- Hinge pin of a paddle handle in a cabinet door. The paddle swings 34 degrees at each opening.
- Distances are from the pin's middle, the same both ways.
- Paddle: two cheeks, from 38 to 41 mm, with 5.3 mm holes.
- Handle pan: two walls, from 43 to 45 mm, with 5.3 mm holes. The pin must not work its way out of them.
- A return spring with a 6 mm bore sits on the pin between the cheeks.
- The finished handle is passed through a door cut-out that reaches 49.5 mm each way.
- Worst case: someone pulls the locked paddle, which loads the pin with 570 N, shared by both ends.
- Indoors, no regular lubrication. 3,000 a year.

The load enters at the cheeks and leaves at the pan's walls, 4.5 mm further out. With 285 N at each end, a 5 mm pin sees 285 x 4.5 / 12.3 mm3 = 104 MPa, which stainless 303 carries. Stainless needs no plating that would wear off in the holes.

A headed pin would need a thicker bar or a second operation. I hold it with an E-clip at each end instead. The grooves are 4 mm in diameter and 0.75 mm wide and start 45.5 mm from the middle, so each clip has 0.5 mm to the pan.

The overall length is 96 mm, which still passes the cut-out. The pin is sawn from bright bar, then faced, grooved and given 0.4 mm chamfers in a collet.

The model, in FreeCAD:

```python
"""Pivot pin."""

import FreeCAD as App
import Part
from FreeCAD import Vector

PLATE = 2
RECESS = (132, 86)
PIVOT_D = 5
PIVOT_L = 96
PIVOT_CHAMFER = 0.4
CLIP_GROOVE, CLIP_W, CLIP_Y = 4, 0.75, RECESS[1] / 2 + PLATE + 0.5  # for E-clips DIN 6799 4


def ring(outside, bore, length):
    return Part.makeCylinder(outside / 2, length).cut(Part.makeCylinder(bore / 2, length))


pin = Part.makeCylinder(PIVOT_D / 2, PIVOT_L, Vector(0, 0, -PIVOT_L / 2))
rims = [e for e in pin.Edges if isinstance(e.Curve, Part.Circle)]
pin = pin.makeChamfer(PIVOT_CHAMFER, rims)
for z in (CLIP_Y, -CLIP_Y - CLIP_W):
    pin = pin.cut(ring(2 * PIVOT_D, CLIP_GROOVE, CLIP_W).translated(Vector(0, 0, z)))

result = pin
Part.show(result)
```
